This cover closes a servo's gear room and carries the upper ends of two gears; 200,000 a year. In mm from the output axis and its seam with the body: the outline is 16.7 × 8.2 from x = 4.1 to −12.6, and the body's rim, 15.45 × 6.95, enters it by up to 1.4. The output gear, 6.3 across up to 5.6, has a 4.3 thrust collar at 5.7 and a 3.3 journal that passes out to a horn at 7.5. Its lug, 48° wide, at radius 2.25 to 3.2 and up to 6.65, points to +x at neutral and must be stopped 100° either way, at up to 55 mN m. Below it gear 2, 6.5 across, turns on the same axis from 0.6 to 1.4.

At x = −3.9 a gear 6.5 across up to 2.75 continues as a 2.3 pinion to 5.6 and a 1.3 trunnion to 6.8; the pinion's teeth bear up to 20 N, of which the trunnion takes up to 12 N. The motor's pinion, 1.75 across at −7.75, ends at 1.4 and mustn't creep off. Screws of 1 mm reach 2.2 up at (3.1, −3.1) and (−11.6, 3.1).

Both bearings go into one moulded nylon piece and are formed by one core, so their distance doesn't depend on assembly. Walls are 0.6 mm.

The shoulder is at 4.2 mm, and only the output gear and the last pinion need more height. They get a drum of 4 mm radius and a lobe of 3 mm radius, both up to 7.3 mm. The output's ring is 1.5 mm long with 0.04 mm of play. The trunnion's seat is blind, and its floor takes the end thrust.

A block ties the two bearing rings together and fills 112° of the drum. Its sides stop the lug 100° from neutral, on 0.8 mm²: 55 / 2.7 = 20 N there is 25 MPa. A rib ends 0.15 mm above the pinion, beside its centre, and keeps it on the shaft. The screws form their threads in 0.8 mm pilot holes. At the motor end, where the shoulder slopes down by 1.2 mm, the hole is 2.7 mm deep, which leaves 0.5 mm under the tip.

The part in FreeCAD (millimetres):

```python
"""Top cover."""

import math
import FreeCAD as App
import Part
from FreeCAD import Vector

LENGTH = 16.7
WIDTH = 8.2
CORNER_R = 0.8
CAP_H = 4
BODY_H = 6.5
COVER_H = 4.2  # upper seam to shoulder
TURRET_H = 3.1
TURRET_R = 4
LOBE_R = 3  # about the gear pin
SLOPE_L, SLOPE_DROP = 3.8, 1.2  # the shoulder falls toward the motor end
TOP_EDGE_R = 0.5
SHOULDER_EDGE_R = 0.2
SEAM = 0.1  # chamfer on each side of a seam
WALL = 0.6
DRAFT = 0.5
INSIDE_R = 0.2  # between walls and floors
SMALL_LEAD_IN = 0.15  # on both parts where they are too thin for more: axles and their bores, the ends of teeth
EDGE_BREAK = 0.08
PLAY = 0.05  # on the diameter of a seat; centres are held to 0.02 and axles' bores to 0.005, as fine gears need
LEAD_END = WIDTH / 2
MOTOR_END = LEAD_END - LENGTH
MIDDLE = LEAD_END - LENGTH / 2
POST_INSET = 1
COVER_POST_R = 1  # clears gear 2
POST_Y = WIDTH / 2 - POST_INSET
SCREW_POSTS = [(LEAD_END - POST_INSET, -POST_Y), (MOTOR_END + POST_INSET, POST_Y)]
NOTCH_H = 0.7
CASE_SCREW_D = 1
CASE_SCREW_L = 12
PILOT = 0.8
TIP_ROOM = 0.5  # under a screw's tip
DECK_DROP = 0.4  # the deck lies under the upper seam, flush with the motor's face
PIN_BOSS_H = 0.15
RIB = 0.6
FINE_MODULE = 0.15
MOTOR_TEETH, PINION_TEETH, WHEEL_TEETH = 9, 10, 42
PIN_X = -FINE_MODULE * (PINION_TEETH + WHEEL_TEETH) / 2
MOTOR_MESH_ROOM = 0.025  # added to the first mesh's centres, as the glued motor has no play to give way with
MOTOR_X = PIN_X - FINE_MODULE * (MOTOR_TEETH + WHEEL_TEETH) / 2 - MOTOR_MESH_ROOM
WHEEL_1_H, WHEEL_2_H, WHEEL_3_H, OUTPUT_WHEEL_H = 0.6, 0.8, 1.1, 2.6
GAP = 0.25  # between wheels that overlap; each gear stands on the end of the pinion below it
FLOAT = 0.1  # endwise, for the whole stack on each axle
PINION_H = 1.7
KEEPER_L, KEEPER_X, KEEPER_GAP = 1.2, MOTOR_X - 0.85, 0.15  # the rib over the motor's pinion; it ends beside the stub that the gate leaves on the pinion's end
GEAR_PLAY = 0.03  # on the diameter of the trunnion's seat
TRUNNION_D = 1.3  # the solid end of gear 3 runs in the cover: 12 N at stall, 12 MPa
RIM_LEAD_IN = 0.1  # inside the cover's rim
COLLAR_H = 0.1  # the output gear's thrust collar
ROOF_T, SEAT_FLOOR_T = 0.5, 0.4  # of the turret, and over the trunnion's tip
COVER_Z = CAP_H + BODY_H
DECK_Z = COVER_Z - DECK_DROP
GEAR_1_Z = DECK_Z + PIN_BOSS_H
GEAR_2_Z = GEAR_1_Z + WHEEL_1_H + GAP
GEAR_3_Z = GEAR_2_Z + WHEEL_2_H + GAP
OUTPUT_Z = GEAR_3_Z + WHEEL_3_H + GAP
THRUST_Z = OUTPUT_Z + OUTPUT_WHEEL_H + COLLAR_H + FLOAT
TOP_Z = COVER_Z + COVER_H + TURRET_H
ROOF_Z = TOP_Z - ROOF_T
TRAVEL = 180  # for pulses of 500 to 2500 us; the horn lies flat at both ends and stands square to the flank at neutral
OVERTRAVEL = 10  # from there to the hard stop
JOURNAL_D, JOURNAL_PLAY = 3.3, 0.04
BEARING_R = 2.15  # outside of the cover's bearing ring
LUG_ANGLE = 48
MOTOR_Z = DECK_Z  # front face
PINION_Z = MOTOR_Z + FLOAT
UP = Vector(0, 0, 1)


def polar(r, degrees):
    return r * math.cos(math.radians(degrees)), r * math.sin(math.radians(degrees))


def arcs_wire(z, arcs):
    """A closed wire of arcs (x, y, radius, start, end), with lines between those that don't touch."""
    def point(x, y, r, degrees):
        dx, dy = polar(r, degrees)
        return Vector(x + dx, y + dy, z)

    edges = []
    for i, (x, y, r, start, end) in enumerate(arcs):
        last = point(x, y, r, end)
        edges.append(Part.Arc(point(x, y, r, start), point(x, y, r, (start + end) / 2), last).toShape())
        following = point(*arcs[(i + 1) % len(arcs)][:4])
        if last.distanceToPoint(following) > 1e-5:
            edges.append(Part.LineSegment(last, following).toShape())
    return Part.Wire(edges)


def drafted(outline, z, height):
    """A solid that narrows by the draft from z to z + height."""
    inset = abs(height) * math.tan(math.radians(DRAFT))
    return Part.makeLoft([arcs_wire(z, outline(0)), arcs_wire(z + height, outline(inset))], True, True)


def case_outline(inset):
    x, y, r = LENGTH / 2 - CORNER_R, WIDTH / 2 - CORNER_R, CORNER_R - inset
    return [
        (MIDDLE + x, y, r, 0, 90),
        (MIDDLE - x, y, r, 90, 180),
        (MIDDLE - x, -y, r, 180, 270),
        (MIDDLE + x, -y, r, 270, 360),
    ]


def room_outline(inset):
    """The inside of the walls, less the corner posts."""
    corner_r = WALL / 2
    x, y = LENGTH / 2 - WALL - corner_r, WIDTH / 2 - WALL - corner_r
    post_x = LENGTH / 2 - POST_INSET
    # The roundings beside a post touch both the post and the wall
    reach = COVER_POST_R + corner_r
    tilt = math.degrees(math.asin((y - POST_Y) / reach))
    run = polar(reach, tilt)[0]
    r, post_r = corner_r - inset, COVER_POST_R + inset
    arcs = []
    for side, turn in ((1, 0), (-1, 180)):
        arcs += [
            (MIDDLE + side * x, side * y, r, turn, turn + 90),
            (MIDDLE + side * (run - post_x), side * y, r, turn + 90, turn + 180 + tilt),
            (MIDDLE - side * post_x, side * POST_Y, post_r, turn + tilt, turn - 90 - tilt),
            (MIDDLE - side * x, side * (POST_Y - run), r, turn + 90 - tilt, turn + 180),
        ]
    return arcs


def keeper_outline(inset):
    x, r = (KEEPER_L - RIB) / 2, RIB / 2 - inset
    return [(KEEPER_X + x, 0, r, -90, 90), (KEEPER_X - x, 0, r, 90, 270)]


def slope_cut(inset=0.0):
    """What is cut off the shoulder over the motor."""
    top = COVER_H - inset
    points = [
        Vector(MOTOR_END - SLOPE_L, -WIDTH, top - 2 * SLOPE_DROP),
        Vector(MOTOR_END + 2 * SLOPE_L, -WIDTH, top + SLOPE_DROP),
        Vector(MOTOR_END - SLOPE_L, -WIDTH, top + SLOPE_DROP),
    ]
    return Part.Face(Part.makePolygon(points + points[:1])).extrude(Vector(0, 2 * WIDTH, 0))


def turret(foot, top, inset, edge_r):
    """The drum over the output gear, and its lobe over the last pinion."""
    height = top - foot
    drums = []
    # Each drum is turned so that its seam lies inside the other
    for x, r, turn in ((0, TURRET_R, 180), (PIN_X, LOBE_R, 0)):
        top_r = r - inset - height * math.tan(math.radians(DRAFT))
        drum = Part.makeCone(r - inset, top_r, height, Vector(x, 0, foot))
        drum = drum.rotated(Vector(x, 0, 0), UP, turn)
        drums.append(drum.makeFillet(edge_r, [e for e in drum.Edges if e.CenterOfMass.z > top - 0.001]))
    return drums[0].fuse(drums[1]).removeSplitter()


def cover_skin():
    skin = drafted(case_outline, 0, COVER_H).cut(slope_cut()).removeSplitter()
    # The edges around shoulder and slope, without the one between them
    around = [
        e for e in skin.Edges
        if min(v.Z for v in e.Vertexes) > COVER_H - SLOPE_DROP - 0.1
        and abs(e.CenterOfMass.x - (MOTOR_END + SLOPE_L)) > 0.01
    ]
    skin = skin.makeFillet(SHOULDER_EDGE_R, around)
    skin = skin.makeChamfer(SEAM, [e for e in skin.Edges if e.CenterOfMass.z < 0.001])
    return skin.fuse(turret(COVER_H - WALL, COVER_H + TURRET_H, 0, TOP_EDGE_R)).removeSplitter()


ceiling, roof, thrust = COVER_H - WALL, ROOF_Z - COVER_Z, THRUST_Z - COVER_Z
stop = TRAVEL / 2 + OVERTRAVEL + LUG_ANGLE / 2

room = drafted(room_outline, 0, ceiling)
room = room.makeFillet(INSIDE_R, [e for e in room.Edges if e.CenterOfMass.z > ceiling - 0.001])
room = room.cut(slope_cut(WALL + PLAY)).removeSplitter()
room = room.fuse(turret(ceiling - WALL, roof, WALL + PLAY, INSIDE_R)).removeSplitter()
# The bearing rings of the output and of gear 3; the block that ties them together stops the lug
block = Part.makeCylinder(TURRET_R - WALL, roof - thrust, Vector(0, 0, thrust), UP, 360 - 2 * stop)
room = room.cut(block.rotated(Vector(0, 0, 0), UP, stop)).removeSplitter()
for x, r in ((0, BEARING_R), (PIN_X, TRUNNION_D / 2 + WALL)):
    room = room.cut(Part.makeCylinder(r, roof - thrust, Vector(x, 0, thrust))).removeSplitter()
# The rib that keeps the motor's pinion on
keeper = drafted(keeper_outline, ceiling, PINION_Z + PINION_H + KEEPER_GAP - COVER_Z - ceiling)
room = room.cut(keeper).removeSplitter()

cover = cover_skin().cut(room).removeSplitter()
bottom = min(cover.Faces, key=lambda face: face.CenterOfMass.z)
rim = [wire for wire in bottom.Wires if not wire.isSame(bottom.OuterWire)][0]
cover = cover.makeChamfer(RIM_LEAD_IN, rim.Edges)
# The two bearings; the floor of the blind one takes the thrust of gear 3 and of the gear under it on the same axis
for x, d, end in ((0, JOURNAL_D + JOURNAL_PLAY, TOP_Z), (PIN_X, TRUNNION_D + GEAR_PLAY, TOP_Z - SEAT_FLOOR_T)):
    foot = Vector(x, 0, thrust)
    cover = cover.cut(Part.makeCylinder(d / 2, end - THRUST_Z, foot))
    cover = cover.cut(Part.makeCone(d / 2 + SMALL_LEAD_IN, d / 2, EDGE_BREAK, foot))
# Pilot holes of the case screws, as deep as shoulder and slope allow
pilot_r = PILOT * CASE_SCREW_D / 2
for (x, y), depth in zip(SCREW_POSTS, (ceiling, NOTCH_H + CASE_SCREW_L + TIP_ROOM - COVER_Z)):
    foot = Vector(x, y, 0)
    cover = cover.cut(Part.makeCylinder(pilot_r, depth, foot))
    cover = cover.cut(Part.makeCone(pilot_r + EDGE_BREAK, pilot_r, SMALL_LEAD_IN, foot))

result = cover.removeSplitter()
Part.show(result)
```
